The part is the lower skin of a drone's left outer wing panel. With the upper skin, a nose strip and a rear spar it forms a box that resists twist. Datum: leading edge at the panel's inner end, x rearward, y outward along the panel.

- Outer contour from the nose: radius 6 mm to a slope of 32°, 24 mm to 9°, 130 mm to -2°, with 3 mm straights between, then straight to x = 231. The nose strip covers the first 4.1 mm.
- End ribs stand in the line of flight, 649 mm apart. The panel sweeps back 1.7° and droops 1.3°.
- Ribs between them leave bays of up to 115 mm.
- A servo hatch must lie flush at x = 62 to 102, y = 439 to 487.5, with 3 mm corners.

The panel lifts 46 N at worst. Five a year.

Every section along the panel is the same, so a flat sheet bent one way will do. I choose 2 mm rigid PMI foam of 75 kg/m³, cut with a knife round a template (never with a laser, under which PMI gives off hydrogen cyanide, and PVC foam hydrogen chloride) and formed warm over a mould, because the skin is large and its weight counts.

The lift spread over the panel is about 250 Pa. Across a 115 mm bay that gives 0.4 N mm on each millimetre of width, or 0.6 MPa in a 2 mm sheet. This foam bears about 1.5 MPa in compression, and more in tension. The ribs can therefore stay where they are, without stringers.

The front edge stops on the straight between the first two arcs. The tight nose radius is left to the strip, and the skin never has to bend round 6 mm. The rear edge ends flush with the spar at 231 mm.

Both ends are trimmed in the line of flight, skewed to match the sweep and droop, so they butt against the end ribs. The hatch opening is 0.3 mm larger all round than the hatch, 40.6 x 49.1 mm.

The model, in build123d:

```python
"""Left panel bottom skin. The origin is the brief's datum, but x points forward here, so all places behind the leading edge are negative; z points up."""

import math
from collections import namedtuple
from build123d import *

PLY = 3
SHEETING = 2
WING_Z, JOINT_Y, TIP_Y = 116.5, 255, 910
SWEEP, ANHEDRAL = 1.7, 1.3
WING_UPPER, WING_LOWER = ((6, 45), (30, 24), (120, 8), (360, -9.5)), ((6, 32), (24, 9), (130, -2))
TAIL_FLANK = ((4, 33), (20, 12), (170, -4))
LAND = 3  # straight between two arcs
WING_DEPTH, TAIL_DEPTH = 231, 136  # nose to the rear spar's back
PANEL_LENGTH = TIP_Y - JOINT_Y - 2 * PLY
AILERON_ROD_Y, AILERON_HINGES = 483, (300, 410, 525, 635)
HINGE_GAP = 1.6
HORN_HOLE = (-3, -24)
Foot = namedtuple("Foot", "rear front half rows bolt_y")
HORN_FOOT, ELEVATOR_FOOT = Foot(-18, -4, 7, (-12,), 4), Foot(-22, -4, 11, (-7, -19), 8)  # two bolts, and four on the elevator
BLADE = 2
ROD_SETBACK = 14
SPLINE_TOP = 14.5
ARM_HOLES = (24, 20, 16)
ARM_PLANE = SPLINE_TOP + BLADE / 2
SERVO_HATCH = (-25, 15, -44, 4.5)
HATCH_SCREWS = ((-20, -4), (2, -40))
HATCH_GAP = 0.3
WING_SERVO, TAIL_SERVO = (-77, -1.5), (-62, 0)
TAIL_X = -696
STAB_Z = 298
ELEVATOR_ROD_Y, ELEVATOR_HINGES = -18, (-250, -85, 85, 250)
RUDDER_ROD_Z = 186
RUDDER_HINGES = (125, 198, 264)
SIDES = (1, -1)  # left, right
X, Y, Z = Vector(1, 0, 0), Vector(0, 1, 0), Vector(0, 0, 1)
CUT = Mode.SUBTRACT


def sin(a):
    return math.sin(math.radians(a))


def cos(a):
    return math.cos(math.radians(a))


def tan(a):
    return math.tan(math.radians(a))


def run(x, z, heading, *legs):
    """A leg is a straight's length, or an arc's (radius, angle)."""
    path = [(x, z, heading)]
    for leg in legs:
        if isinstance(leg, tuple):
            radius, after = leg[0], heading + leg[1]
            x, z, heading = x + radius * (sin(after) - sin(heading)), z - radius * (cos(after) - cos(heading)), after
        else:
            x, z = x + leg * cos(heading), z + leg * sin(heading)
        path.append((x, z, heading))
    return path


def flank(arcs, depth):
    legs, slope = [], 90
    for radius, after in arcs:
        legs, slope = [*legs, (radius, slope - after), LAND], after
    path = run(0, 0, 90, *legs[:-1])[1:]
    x, z, heading = path[-1]
    return [*path, (-depth, z + (x + depth) * tan(slope), heading)]


def aerofoil(upper, lower, depth):
    """The whole section; its lower and upper sheet; and the nose strip's face between them."""
    below, above = [(x, -z, 180 - h) for x, z, h in flank(lower, depth)][::-1], flank(upper, depth)
    low, high = (tuple((a + b) / 2 for a, b in zip(*land)) for land in (below[-2:], above[:2]))
    return namedtuple("Aerofoil", "whole lower upper nose depth")(below + above, [*below[:-1], low], [high, *above[1:]], [low, below[-1], above[0], high], depth)


def inset(path, by):
    return [(x - by * sin(h), z + by * cos(h), h) for x, z, h in path]


def edges_of(path):
    return [Edge.make_line(a[:2], b[:2]) if abs(a[2] - b[2]) < 1e-6 else Edge.make_tangent_arc(a[:2], (cos(a[2]), sin(a[2])), b[:2])
            for a, b in zip(path, path[1:])]


def band(path, thick):
    inner = inset(path, thick)
    return Face(Wire([*edges_of(path), *edges_of(inner), *(Edge.make_line(path[k][:2], inner[k][:2]) for k in (0, -1))]))


def heights(foil, x, by=0):
    """Bottom and top of the section at x."""
    found = [p.Y for e in edges_of(inset(foil.whole, by)) for p in e.find_intersection_points(Axis((x, 0, 0), (0, 1, 0)))]
    return min(found), max(found)


WING, TAIL = aerofoil(WING_UPPER, WING_LOWER, WING_DEPTH), aerofoil(TAIL_FLANK, TAIL_FLANK, TAIL_DEPTH)
WING_BACK = (WING.whole[0][1], WING.whole[-1][1])
HINGE_V = sum(WING_BACK) / 2


def at(origin, z_dir=Z, x_dir=None):
    return Plane(origin=origin, z_dir=z_dir, x_dir=x_dir).location


def flipped(x=0, y=0, z=0):
    return at((x, y, z), -Z, X)


def spot(frame, x=0, y=0, z=0):
    return (frame * Pos(x, y, z)).position


def way(frame, direction):
    return spot(frame, *direction) - frame.position


PANEL = {s: Pos(0, s * (JOINT_Y + PLY), WING_Z) * Rot(0, 0, s * SWEEP) * Rot(-s * ANHEDRAL, 0, 0) for s in SIDES}
STAB = Pos(TAIL_X, 0, STAB_Z)
FIN = at((TAIL_X, 0, 0), Y, X)  # its span, y, points down


def hatch_seats(foil, servo_x):
    return [(servo_x + x, y, round(heights(foil, servo_x + x)[0] + 0.5, 1)) for x, y in HATCH_SCREWS]


class Control(namedtuple("Control", "name frame foil servo_at hinge_at rod_y facing hinges throw reach foot", defaults=[HORN_FOOT])):
    """A surface with its servo and linkage. The linkage lies under its frame's x-y plane, at rod_y; the servo's shaft points along facing * y."""

    @property
    def hinge(self):
        return self.frame * Pos(self.hinge_at[0], 0, self.hinge_at[1])

    @property
    def horn(self):
        return self.hinge * Pos(0, self.rod_y, 0)

    @property
    def bay(self):
        return self.frame * Pos(0, self.rod_y, 0)

    @property
    def hatch_screws(self):
        return [self.bay * flipped(x, self.facing * y, z) for x, y, z in hatch_seats(self.foil, self.servo_at[0])]

    @property
    def servo(self):
        return self.frame * at((self.servo_at[0], self.rod_y - self.facing * ARM_PLANE, self.servo_at[1]), self.facing * Y, -X)

    @property
    def arm(self):
        return self.servo * Rot(0, 0, -90 * self.facing)

    @property
    def ends(self):
        return spot(self.arm, self.reach, 0, ARM_PLANE), spot(self.horn, HORN_HOLE[0], 0, HORN_HOLE[1])

    @property
    def leverage(self):
        return -HORN_HOLE[1] / self.reach

    @property
    def clevises(self):
        a, b = self.ends
        return [at(p, way(self.frame, Y), (q - p).normalized()) for p, q in ((a, b), (b, a))]

    @property
    def rod_length(self):
        a, b = self.ends
        return round((a - b).length - 2 * ROD_SETBACK)


TAIL_HINGE = (-TAIL_DEPTH - HINGE_GAP, 0)
CONTROLS = [*(Control(f"{name} aileron", PANEL[s], WING, WING_SERVO, (-WING_DEPTH - HINGE_GAP, HINGE_V), s * AILERON_ROD_Y, s, [s * y for y in AILERON_HINGES], 20, ARM_HOLES[0])
              for name, s in (("left", 1), ("right", -1))),
            Control("elevator", STAB, TAIL, TAIL_SERVO, TAIL_HINGE, ELEVATOR_ROD_Y, 1, ELEVATOR_HINGES, 20, ARM_HOLES[1], ELEVATOR_FOOT),
            Control("rudder", FIN, TAIL, TAIL_SERVO, TAIL_HINGE, -RUDDER_ROD_Z, 1, [-z for z in RUDDER_HINGES], 25, ARM_HOLES[1])]
LEFT, RIGHT, ELEVATOR, RUDDER = CONTROLS


def pane(x0, x1, y0, y1, radius=0, mode=CUT):
    with Locations(((x0 + x1) / 2, (y0 + y1) / 2)):
        if radius:
            RectangleRounded(abs(x1 - x0), abs(y1 - y0), radius, mode=mode)
        else:
            Rectangle(abs(x1 - x0), abs(y1 - y0), mode=mode)


def prism(face, y0, y1, mode=Mode.ADD):
    """Extrudes an (x, z) section along y."""
    extrude(Plane.XZ.offset(-min(y0, y1)) * face, abs(y1 - y0), dir=Y, mode=mode)


def hatch_outline(x, y, by=0):
    """A servo hatch's outline, drawn out through the section."""
    x0, x1, y0, y1 = SERVO_HATCH
    with BuildPart(mode=Mode.PRIVATE) as outline:
        with BuildSketch(Plane.XY.offset(-30)):
            pane(x + x0 - by, x + x1 + by, y + y0 - by, y + y1 + by, 3 + by, Mode.ADD)
        extrude(amount=30)
    return outline.part


def hatch_opening(control):
    add(hatch_outline(control.servo_at[0], control.rod_y, HATCH_GAP), mode=CUT)


def panel_prism(face):
    """Its ends lie in the line of flight."""
    prism(face, -5, PANEL_LENGTH + 15)
    for y, keep in ((JOINT_Y + PLY, Keep.TOP), (TIP_Y - PLY, Keep.BOTTOM)):
        split(bisect_by=Plane(PANEL[1].inverse() * at((0, y, 0), Y)), keep=keep)


path = WING.lower
control = LEFT

with BuildPart() as part:
    panel_prism(band(path, SHEETING))
    if control:
        hatch_opening(control)

result = part.part
```
